This part carries a ball screw's flanged nut and passes its thrust to a machine carriage. The datum is the point where the screw axis meets the flange's seating face; sizes are in mm.

- Nut barrel: 36 g6, running about 41 back from the datum.
- Flange: 58 diameter, 10 thick, flats 22 above and below the axis. Six 6.6 holes on a 47 circle, at 0° and ±45° from horizontal on each side.
- Carriage plate: flat face 22 below the axis. M6 screws rise 10 to 11 from it at 24 either side, 8 and 32 behind the datum. No dowels.
- Thrust: 3 kN along the axis, reversing, with 5.3 N m of torque about it; no yield at 4.5 kN.
- Seat square to the axis within 0.05 across the flange.
- Room: 35 either side, 28 above the axis, 45 back.
- Mass: 200 g at most.
- Surroundings: chips and water-based coolant.
- Quantity: 10,000 a year.

The carriage screws need deep metal beside the barrel, yet only 4 mm lies beneath it. A closed block, 62 × 44 × 40 mm, provides both. Its constant section suits a hollow extrusion in 6061-T6; at this volume the die saves boring from solid. It weighs about 155 g, where steel would weigh 450 g. Clear anodising guards against coolant.

The 12 mm corner cuts follow the flange's 29 mm radius. The bore is finished to 36.1 mm so the barrel slides in, and is cut in one set-up with the front face to keep the seat square.

Six M6 flange threads are 15 mm deep; a 20 mm screw uses 10. The four base threads stop at 12 mm, clear of the screw ends. The front pair's drill points then end 1.5 mm below the level flange threads; 15 mm threads would break through. The front base holes also pass the lower flange threads by only 1.4 mm, so hole positions need care.

CAD program (CadQuery, mm):

```python
"""Housing. Base on z = 0, flange face on y = 0."""

import math

import cadquery as cq

WIDTH = 62
HEIGHT = 44
LENGTH = 40
CORNER_CUT = 12  # both top corners, at 45 degrees
CORNER_RADIUS = 1  # the four extruded long edges
EDGE_BREAK = 0.4  # every machined edge
AXIS_HEIGHT = 22
BORE = 36.1  # slip fit on the barrel of 36
BOLT_CIRCLE = 47
BOLT_STEP = 45
BOLT_ANGLES = [side + k * BOLT_STEP for side in (0, 180) for k in (-1, 0, 1)]
BASE_PITCH_ACROSS = 48
BASE_PITCH_ALONG = 24
THREAD = 6
PITCH = 1
TAP_DRILL = THREAD - PITCH
COUNTERSINK = 6.8  # 90 degrees
FLANGE_THREAD_DEPTH = 15  # full thread
BASE_THREAD_DEPTH = 12  # full thread
TAP_LEAD = 2.5 * PITCH  # run-out beyond the full thread, left by a tap of form C
CHIP_ROOM = 1.5 * PITCH  # drilled beyond the tap's tip
DRILL_POINT = 0.3 * TAP_DRILL  # cone of 118 degrees


def blank():
    """The six-sided section, with its base on z = 0, extruded along y."""
    return (
        cq.Workplane("XY")
        .box(WIDTH, LENGTH, HEIGHT, centered=(True, False, False))
        .edges("|Y and >Z").chamfer(CORNER_CUT)
        .edges("|Y and (not <Z)").fillet(CORNER_RADIUS)
        .edges("|Y and <Z").chamfer(EDGE_BREAK)
    )


def tapped_hole(depth):
    """Countersink, full thread to depth, run-out, chip room and drill point, from the origin down."""
    tapped = depth + TAP_LEAD
    drilled = tapped + CHIP_ROOM
    return (
        cq.Workplane("XZ")
        .polyline([
            (0, 0), (COUNTERSINK / 2, 0), (THREAD / 2, (THREAD - COUNTERSINK) / 2),
            (THREAD / 2, -depth), (TAP_DRILL / 2, -tapped),
            (TAP_DRILL / 2, -drilled), (0, -drilled - DRILL_POINT),
        ])
        .close()
        .revolve(360, (0, 0, 0), (0, 1, 0))
        .val()
    )


flange_face = cq.Plane(origin=(0, 0, AXIS_HEIGHT), xDir=(1, 0, 0), normal=(0, -1, 0))
base_face = cq.Plane(origin=(0, LENGTH / 2, 0), xDir=(1, 0, 0), normal=(0, 0, -1))

bore = cq.Workplane(flange_face).circle(BORE / 2).extrude(-LENGTH)  # the only opening in the rear face

flange_hole = tapped_hole(FLANGE_THREAD_DEPTH)
flange_holes = (
    cq.Workplane(flange_face)
    .pushPoints([
        (BOLT_CIRCLE / 2 * math.cos(math.radians(a)), BOLT_CIRCLE / 2 * math.sin(math.radians(a)))
        for a in BOLT_ANGLES
    ])
    .eachpoint(lambda loc: flange_hole.moved(loc), True)
)

base_hole = tapped_hole(BASE_THREAD_DEPTH)
base_holes = (
    cq.Workplane(base_face)
    .rarray(BASE_PITCH_ACROSS, BASE_PITCH_ALONG, 2, 2)
    .eachpoint(lambda loc: base_hole.moved(loc), True)
)

housing = (
    blank()
    .cut(bore)
    .faces("|Y").edges().chamfer(EDGE_BREAK)
    .cut(flange_holes)
    .cut(base_holes)
)

result = housing
```
